A robot's drive gearmotor hangs on three posts, and this part joins the two and keeps the gearbox in line with the wheel axle. Take the axle's axis and the gearbox's flange face as datum, with y up. The gearbox has a 62 mm square flange, a 50 mm pilot 3 mm high and four M5 threads on a 70 mm circle at 45°; a coupling boss of 48 mm turns from 5 mm above the flange. The posts are 20 mm bars that end 5.5 mm above the flange face in 12 mm pilots, 2.5 mm long and tapped M8, at (−54, 0), (46, 38) and (46, −38). The floor lies 56 mm below the axis and the battery 70 mm away on the −x side. The motor's peak torque is 90 N m, and 300 parts a year are needed.

Four pilots set the alignment, so the part is a flat plate with accurate holes. I laser-cut it from 8 mm aluminium 6061-T6 and bore the centre to 50.04 mm. The bore goes right through, which leaves the coupling boss 1 mm all round. The post seats are reamed to 12 mm in a jig that stands in that bore, so all four locations share one centre.

The posts' common centre lies 67 mm from one post and 50.5 mm from the other two. At 90 N m the farthest takes 90 × 0.067/(0.067² + 2 × 0.0505²) = 630 N. On a pilot of 12 × 2.5 mm that is 21 MPa. The post holes are countersunk on the gearbox side, so the M8 heads lie flush. The gearbox screws pass through 5.5 mm holes from the other side.

The outline is a tapered hexagon, 100 mm high and 65 mm long toward the battery. It clears the floor by 6 mm and the battery by 5 mm.

CAD program (CadQuery, mm):

```python
"""Gearbox plate. The axle's axis is z, y is up, and the gearbox's flange face lies at z = -151."""

import cadquery as cq

CLEAR = {2: 2.4, 3: 3.4, 4: 4.5, 5: 5.5, 6: 6.6, 8: 9}

SHOULDER_Z = -28
SPROCKET_L = 28
SPROCKET_END = SHOULDER_Z - SPROCKET_L
COUPLING_HUB = 35
COUPLING_GAP = 20
COUPLING_Z = SPROCKET_END - 2 * COUPLING_HUB - COUPLING_GAP
GEARBOX_Z = COUPLING_Z - 5
MOUNT_T = 8
POST_PILOT = (12, 2.5)
MOTOR_POSTS = [(-54, 0), (46, -38), (46, 38)]

MOUNT_PLAN = [(58, 50), (-30, 50), (-65, 9), (-65, -9), (-30, -50), (58, -50)]
bore = 50.04
d = 5

plate = (
    cq.Workplane("XY", origin=(0, 0, GEARBOX_Z))
    .polyline(MOUNT_PLAN)
    .close()
    .extrude(MOUNT_T)
)
plate = plate.edges("|Z exc (<X or >X)").fillet(14)
plate = plate.edges("|Z and >X").fillet(12)
plate = plate.edges("|Z and <X").fillet(10)

plate = (
    plate.faces(">Z")
    .workplane(origin=(0, 0, GEARBOX_Z + MOUNT_T))
    .hole(bore)
    .faces(">Z")
    .workplane(origin=(0, 0, GEARBOX_Z + MOUNT_T))
    .polarArray(35, 45, 360, 4)
    .hole(CLEAR[d])
)

# Holes for ISO 10642 screws, opened up to the posts' pilots.
plate = (
    plate.faces("<Z")
    .workplane(origin=(0, 0, GEARBOX_Z))
    .pushPoints(MOTOR_POSTS)
    .cskHole(POST_PILOT[0], 2 * 1.12 * 8, 90)
)

result = plate
```
